Left half of a solar toy car's body; it carries motor and gears. Datum: motor axis at the centre plane; x forward, z up, y left. Sizes in mm.

- Motor: can 12 across, 10 over flats, front face at y 4.3.
- Compound gear: 12.6 across, y 5.85 to 10.55, at x −7.7, z −1.3, on a headed 1.5 pin.
- Output shaft: 2 across, at x −14.7, z −6.3. Its 13.8 gear ends at y 10.25; a second gear runs outside from y 16.45.
- Left leg: lies on the end face at y 14.7, with a 4.4 hole round the output shaft and a 1.4 screw at x −24.2, z −4.3.
- Right half: meets it at y 0.
- Front arm: lies at y 3 on a beam sloping 23° down.
- Shell: its 16.9 bore snaps round the drum, with a hook behind the lower flat.
- Panel hinge pin: 2 across, at x −4.3, z 9.5. A 1.8 x 1 O-ring round it at y 0 holds the panel's tilt by friction.
- Load: 8.8 N up at the front wheel, x 39.9, z −15.7.
- 0 to 60 °C; 100,000 a year.

Three gear axes must keep their distances, so one moulding holds them all. It is injection-moulded ABS, parted at the centre plane; the cradle, bosses and gear rooms all draw that way.

The output shaft has only this bearing, so its boss is 5.9 mm long. With 0.1 mm of play in the 2.1 bore the shaft can tilt by about 1 degree. The boss stands out to y 16.3, where it also centres the leg. The compound gear's pin is pressed 4 mm deep in a 1.48 bore.

Ribs about 1 mm thick hold the motor; a solid seat would sink as it cools. The case wall is 1.1 mm and clears the gear tips by over 0.3 mm. The end wall, which carries the shaft's bearing and the compound gear's pin, is 1.5.

One post at x −24.2 takes a screw from each end, for the leg and for the right half. The beam runs forward in one piece with the drum, with a deep blend underneath where the front wheel's load bends it most.

The model, in CadQuery:

```python
"""Left body. Grey half that carries the motor and the whole gear train.

The finished part has x forward, y up and z to the right: the brief's z is y here, and its y is -z. It is built with z to the left and mirrored at the end.
"""

import cadquery as cq
from math import acos, atan2, cos, degrees, hypot, radians, sin, sqrt, tan

LEG_LENGTH, LEG_ANGLE = 29.6, 32  # rear axle to drum axis
NOSE_ANGLE = 23
PANEL_ANGLE = 27
WALL = 1.2
DRAFT = 0.6
PEG_D, PEG_PLAY = 1.8, 0.1  # pegs and pilots only locate; screws hold the body halves, the legs and the front arm
PIN_GRIP = 0.02
GEAR_PLAY = 0.1
FLOAT = 0.15  # end float on each side
LEAD_IN = 0.3
SCREW_PILOT_D = 1.1
SCREW_CLEAR_D = 1.6
PINION = (0.4, 9, 0.3, 0.02)
COMPOUND_WHEEL = (0.4, 30, -0.3, 0.08)
COMPOUND_PINION = (0.4, 10, 0.3, 0.02)
OUTPUT_GEAR = (0.4, 33, -0.3, 0.08)
DRIVE_GEAR = (0.7, 18, 0, 0.06)
WHEEL_GEAR = (0.7, 22, 0, 0.16)
GEAR_FACE = 2
OUTPUT_ANGLE = 42  # from the rear axle to the output shaft
COMPOUND_LENGTH = 4.7
PIN_D = 1.5
JOURNAL_D = 2
PIN_SEAT = 4
MOTOR_R = 6
MOTOR_FLATS = 10
MOTOR_FRONT = 4.3  # left of the centre plane
CORE_R, CORE_HALF = 8.4, 14.7
CORE_FLATS, ROOM_FLATS, LEDGE, HOOK_GAP = 15.6, 12.5, -3, 14.2  # flats and ledges over which the shell snaps
CASE_WALL, END_WALL = 1.1, 1.5
OUTPUT_CASE_R, COMPOUND_CASE_R = 8.45, 7.85
RIB, RIB_ANGLES, RIB_INNER_R = 1, (70, 96, 150), 4.8  # motor cradle
EAR_REACH, EAR_ANGLE, EAR_R = 9.7, 168, 1.8  # screw post beside the output gear
BOSS_R = 2.2
BEAM_HALF, BEAM_LOW, BEAM_TOP, BEAM_STEP, BEAM_END = 3, -1.2, 2.6, 24.4, 29.4
TIP_TOP = 1.3
TIP_LOW = -0.3
KEY_START = 25.7
GUSSET, GUSSET_END = 1.1, 10.8
BELLY = [(5.6, -5.3), (11.6, -2.8), (20, BEAM_LOW)]  # the blend from the drum into the beam
ROOT_HALF = 4.2
ROOT_CORING = (8.9, -1.7)
ROOT_CORING_R = 0.8
BEAM_PEG = 10.5
ARM_PEGS = (15, 22.5)
BEAM_SCREW = (18.8, 0.4)
LUG_R, LUG_HALF, LUG_HEEL, LUG_FOOT, LUG_PEG = 2.7, 2.9, 9, (-11, 5), (-9.6, 8.3)
ORING_POCKET_D = 3.5
ORING_POCKET = 1.5
RING_PEG_R = 5.5
RING_PEG_ANGLE = 124
LEFT_PLATE = 1.5
ARM_START = 13
DRUM_R = 10
PANEL_EDGE = (-1.1, 11.1)  # from the drum axis
PAD_THICKNESS = 0.5
SPINE_FLOOR = 1
SIDE_GAP = 0.1
HINGE_ON_PANEL = (-2.1, -2.9)


def polar(radius, angle, at=(0, 0)):
    return (at[0] + radius * cos(radians(angle)), at[1] + radius * sin(radians(angle)))


def turned(point, angle, at=(0, 0)):
    return polar(point[1], angle + 90, polar(point[0], angle, at))


def bearing(start, end):
    return degrees(atan2(end[1] - start[1], end[0] - start[0]))


def centres(first, second):
    return first[0] * (first[1] + second[1]) / 2


MOTOR = (0, 0)
AXLE = polar(LEG_LENGTH, LEG_ANGLE + 180)
OUTPUT = polar(centres(DRIVE_GEAR, WHEEL_GEAR), OUTPUT_ANGLE, AXLE)
FIRST_SPAN, SECOND_SPAN, TRAIN_SPAN = centres(PINION, COMPOUND_WHEEL), centres(COMPOUND_PINION, OUTPUT_GEAR), hypot(*OUTPUT)
MOTOR_ANGLE = bearing(MOTOR, OUTPUT) - degrees(acos((FIRST_SPAN**2 + TRAIN_SPAN**2 - SECOND_SPAN**2) / (2 * FIRST_SPAN * TRAIN_SPAN)))
COMPOUND = polar(FIRST_SPAN, MOTOR_ANGLE)
HINGE = turned(HINGE_ON_PANEL, -PANEL_ANGLE, PANEL_EDGE)
BEAM_MID = (BEAM_LOW + BEAM_TOP) / 2
BODY_PEGS = [LUG_PEG, turned((BEAM_PEG, BEAM_MID), -NOSE_ANGLE)]
RING_PEG = polar(RING_PEG_R, MOTOR_ANGLE - RING_PEG_ANGLE)
EAR = polar(EAR_REACH, EAR_ANGLE, OUTPUT)
NOSE_SCREW = turned(BEAM_SCREW, -NOSE_ANGLE)
CORE_FLOOR = CORE_HALF - END_WALL
COMPOUND_BOSS = CORE_HALF - PIN_SEAT
COMPOUND_Y = COMPOUND_BOSS - FLOAT - COMPOUND_LENGTH
OUTPUT_Y = COMPOUND_Y + GEAR_FACE + 0.4
OUTPUT_BOSS = OUTPUT_Y + GEAR_FACE + FLOAT
LEFT_FACE = CORE_HALF + LEFT_PLATE
LEFT_THRUST = LEFT_FACE + 0.1
FLOOR_TOP = -PAD_THICKNESS
FLOOR_LOW = FLOOR_TOP - SPINE_FLOOR


def along(angle, z=0):
    """A workplane at height z whose x runs along angle."""
    return cq.Workplane(cq.Plane(origin=(0, 0, z), xDir=(*polar(1, angle), 0), normal=(0, 0, 1)))


def post(at, radius, start, end, taper=0):
    """A round boss or hole along z, which narrows by taper from start to end."""
    length = abs(end - start)
    place = cq.Vector(*at, start), cq.Vector(0, 0, 1 if end > start else -1)
    if taper:
        solid = cq.Solid.makeCone(radius, radius - length * tan(radians(taper)), length, *place)
    else:
        solid = cq.Solid.makeCylinder(radius, length, *place)
    return cq.Workplane(obj=solid)


def peg(at, radius, start, end):
    """A peg along z with a lead-in at its end."""
    neck = end - LEAD_IN if end > start else end + LEAD_IN
    return post(at, radius, start, neck).union(post(at, radius, neck, end, taper=30))


def bore(at, diameter, mouth, end):
    """A hole along z with a lead-in at its mouth."""
    lead_end = mouth + (LEAD_IN if end > mouth else -LEAD_IN)
    return post(at, diameter / 2, mouth, end).union(post(at, diameter / 2 + LEAD_IN * tan(radians(30)), mouth, lead_end, 30))


def screw_hole(at, mouth, end):
    """A drafted hole in which a screw forms its own thread."""
    lead_end = mouth + (LEAD_IN if end > mouth else -LEAD_IN)
    pilot = post(at, (SCREW_PILOT_D + abs(end - mouth) * tan(radians(DRAFT))) / 2, mouth, end, DRAFT)
    return pilot.union(post(at, SCREW_CLEAR_D / 2, mouth, lead_end, 45))


def flatted(radius, across, angle=0):
    """A circle with two flats that face along angle."""
    x = across / 2
    y = sqrt(radius**2 - x**2)
    return (
        along(angle)
        .moveTo(x, -y)
        .lineTo(x, y)
        .threePointArc((0, radius), (-x, y))
        .lineTo(-x, -y)
        .threePointArc((0, -radius), (x, -y))
        .close()
    )


def beam_outline():
    """Side view of the beam that runs forward under the nose."""
    points = [(KEY_START, BEAM_LOW), (KEY_START, TIP_LOW), (BEAM_END, TIP_LOW), (BEAM_END, TIP_TOP), (BEAM_STEP + 0.6, TIP_TOP),
              (BEAM_STEP, BEAM_TOP), (GUSSET_END, BEAM_TOP), (CORE_R - 1.5, BEAM_TOP + GUSSET)]
    outline = (
        cq.Workplane("XY")
        .moveTo(*BELLY[0])
        .threePointArc(BELLY[1], BELLY[2])
        .polyline(points, includeCurrent=True)
        .close()
    )
    return cq.Sketch().face(outline.val())


def beam_part(start, end):
    """The beam between two places along the nose."""
    return beam_outline().push([((start + end) / 2, 0)]).rect(end - start, 2 * DRUM_R, mode="i").reset()


def drum_room():
    return flatted(CORE_R - CASE_WALL, ROOM_FLATS, LEG_ANGLE + 90)


def core_outline():
    """The grey drum, with a ledge behind each flat."""
    flat, hook = CORE_FLATS / 2, HOOK_GAP / 2 + 0.05
    front, back = sqrt(CORE_R**2 - flat**2), -sqrt(CORE_R**2 - hook**2)
    return (
        along(LEG_ANGLE)
        .moveTo(front, flat)
        .lineTo(LEDGE, flat)
        .lineTo(LEDGE, hook)
        .lineTo(back, hook)
        .threePointArc((-CORE_R, 0), (back, -hook))
        .lineTo(LEDGE, -hook)
        .lineTo(LEDGE, -flat)
        .lineTo(front, -flat)
        .threePointArc((CORE_R, 0), (front, flat))
        .close()
    )


def gear_case_outline(inset=0):
    """The rounds about the output gear and the compound gear."""
    return [(at, radius - inset) for at, radius in ((OUTPUT, OUTPUT_CASE_R), (COMPOUND, COMPOUND_CASE_R))]


def body_half(case, room, case_depth, case_wall, motor_end, root_end):
    """What both halves share: drum, gear case, beam, hinge lug and motor cradle. z runs outward from the centre plane."""
    heel = (HINGE[0] - LUG_HEEL, HINGE[1] + FLOOR_LOW - HINGE_ON_PANEL[1])
    half = core_outline().extrude(CORE_HALF, taper=DRAFT)
    for at, radius in case:
        half = half.union(post(at, radius, 0, case_depth, DRAFT))
    half = half.union(along(-NOSE_ANGLE).placeSketch(beam_outline()).extrude(BEAM_HALF))
    half = half.union(along(-NOSE_ANGLE, BEAM_HALF).placeSketch(beam_part(0, root_end)).extrude(ROOT_HALF - BEAM_HALF, taper=3))
    half = half.cut(post(turned(ROOT_CORING, -NOSE_ANGLE), ROOT_CORING_R, 0, ROOT_HALF - WALL))

    # hinge lug, whose heel stops the panel when it is level
    lug = (
        cq.Workplane("XY")
        .polyline([heel, (heel[0], heel[1] - 1.5), LUG_FOOT, (HINGE[0] + LUG_R - 0.05, LUG_FOOT[1]), (HINGE[0] + LUG_R - 0.05, HINGE[1]), (HINGE[0], heel[1])])
        .close()
        .extrude(LUG_HALF)
        .union(post(HINGE, LUG_R, 0, LUG_HALF))
    )
    half = half.union(lug)

    half = half.cut(drum_room().extrude(CORE_FLOOR, taper=DRAFT))
    for at, radius in room:
        half = half.cut(post(at, radius, 0, case_depth - case_wall, DRAFT))

    slack = 0.02 + motor_end * tan(radians(DRAFT))
    motor = flatted(MOTOR_R + slack, MOTOR_FLATS + 2 * slack, MOTOR_ANGLE).extrude(motor_end, taper=DRAFT)
    rib_height = CORE_FLOOR - 1
    inset = rib_height * tan(radians(DRAFT))
    for angle in (MOTOR_ANGLE + way * a for a in RIB_ANGLES for way in (-1, 1)):
        rib = (
            along(angle, 1)
            .center(RIB_INNER_R + 2.7 / 2, 0)
            .rect(2.7 - 2 * inset, RIB + 0.2 - 2 * inset)
            .workplane(offset=rib_height)
            .rect(2.7, RIB + 0.2)
            .loft(ruled=True)
        )
        half = half.union(rib.cut(motor))

    half = half.cut(bore(HINGE, JOURNAL_D + GEAR_PLAY, LUG_HALF, 0))
    half = half.cut(post(HINGE, ORING_POCKET_D / 2, 0, ORING_POCKET / 2))
    return half.cut(post(RING_PEG, PEG_D / 2, CORE_FLOOR, CORE_HALF))  # for the leg's peg


body = body_half(gear_case_outline(), gear_case_outline(CASE_WALL), CORE_HALF, END_WALL, MOTOR_FRONT, ARM_START - SIDE_GAP)
body = body.union(post(EAR, EAR_R + 0.1, 0, CORE_HALF, taper=DRAFT))  # takes a screw from each end
body = body.cut(screw_hole(EAR, 0, CORE_HALF / 2))
body = body.cut(screw_hole(EAR, CORE_HALF, CORE_HALF / 2))
for at in BODY_PEGS + [turned((x, BEAM_MID), -NOSE_ANGLE) for x in ARM_PEGS]:
    body = body.cut(post(at, PEG_D / 2, 0, BEAM_HALF))
body = body.cut(post(NOSE_SCREW, SCREW_CLEAR_D / 2, 0, BEAM_HALF))
body = body.union(post(COMPOUND, BOSS_R - 0.3, CORE_FLOOR, COMPOUND_BOSS))
body = body.cut(bore(COMPOUND, PIN_D - PIN_GRIP, COMPOUND_BOSS, CORE_HALF))
body = body.union(peg(OUTPUT, BOSS_R - PEG_PLAY / 2, OUTPUT_BOSS, LEFT_THRUST))  # shaft bearing, and pilot for the left leg
body = body.cut(bore(OUTPUT, JOURNAL_D + GEAR_PLAY, OUTPUT_BOSS, LEFT_THRUST))

result = body.mirror("XY")
```
